A bare control board, 36 mm square and 1.6 mm thick, rides on the back of a drone's moving camera gimbal and needs a light cover against knocks and fingers, 300 a year. Four M2 x 16 screws in a 29 mm square hold cover and board together: they pass the cover, the board and 3 mm spacers, and must fill the threads of a 3 mm plate behind. Leads up to 2 mm thick leave plugs at three edges of the board, within 8 mm of each edge's middle, and the cover has to go on after they are plugged in.

At 300 a year a small cover does not need a mould, so I print it from PA12 powder, open side up. Walls and roof are 1.6 mm.

The screw sets the height: 16 − 3 − 3 − 1.6 = 8.4 mm, which leaves 6.8 mm of room over the board. Four posts, 5 mm across with 2.4 mm holes, carry the screws' pull straight to the board, so the roof is not bent.

The lid is 37 mm square and covers the board's edge by 0.5 mm on each side. Each wall has an opening 22 mm wide that runs right down to the rim, so the lid drops over plugged leads. All four sides are alike, and the lid fits in any of four positions. A 0.8 mm chamfer breaks the outer edge.

The part in CadQuery (millimetres):

```python
"""Gimbal lid."""

import cadquery as cq

GIMBAL_BOARD = 36
GIMBAL_BOARD_HOLES = 29
GIMBAL_LID_H = 6.8
FC_WALL = 1.6


def four(x, y):
    return [(x, y), (-x, y), (-x, -y), (x, -y)]


GIMBAL_BOARD_SPOTS = four(GIMBAL_BOARD_HOLES / 2, GIMBAL_BOARD_HOLES / 2)
size = GIMBAL_BOARD + 1
height = GIMBAL_LID_H + FC_WALL
spots = GIMBAL_BOARD_SPOTS
screw = 2.4
window = 22

lid = (
    cq.Workplane("XY")
    .rect(size, size)
    .extrude(height)
    .edges("|Z")
    .fillet(5)
    .faces(">Z")
    .edges()
    .chamfer(0.8)
)

pocket = (
    cq.Workplane("XY")
    .rect(size - 2 * FC_WALL, size - 2 * FC_WALL)
    .extrude(height - FC_WALL)
    .edges("|Z")
    .fillet(5 - FC_WALL)
)
# each slot runs right across and opens a window in two opposite walls
slot_x = cq.Workplane("XY").rect(size + 4 * FC_WALL, window).extrude(height - FC_WALL)
slot_y = cq.Workplane("XY").rect(window, size + 4 * FC_WALL).extrude(height - FC_WALL)

posts = cq.Workplane("XY").pushPoints(spots).circle(2.5).extrude(height - FC_WALL)

result = (
    lid.cut(pocket)
    .cut(slot_x)
    .cut(slot_y)
    .union(posts)
    .faces(">Z")
    .workplane(origin=(0, 0, 0))
    .pushPoints(spots)
    .hole(screw)
)
```
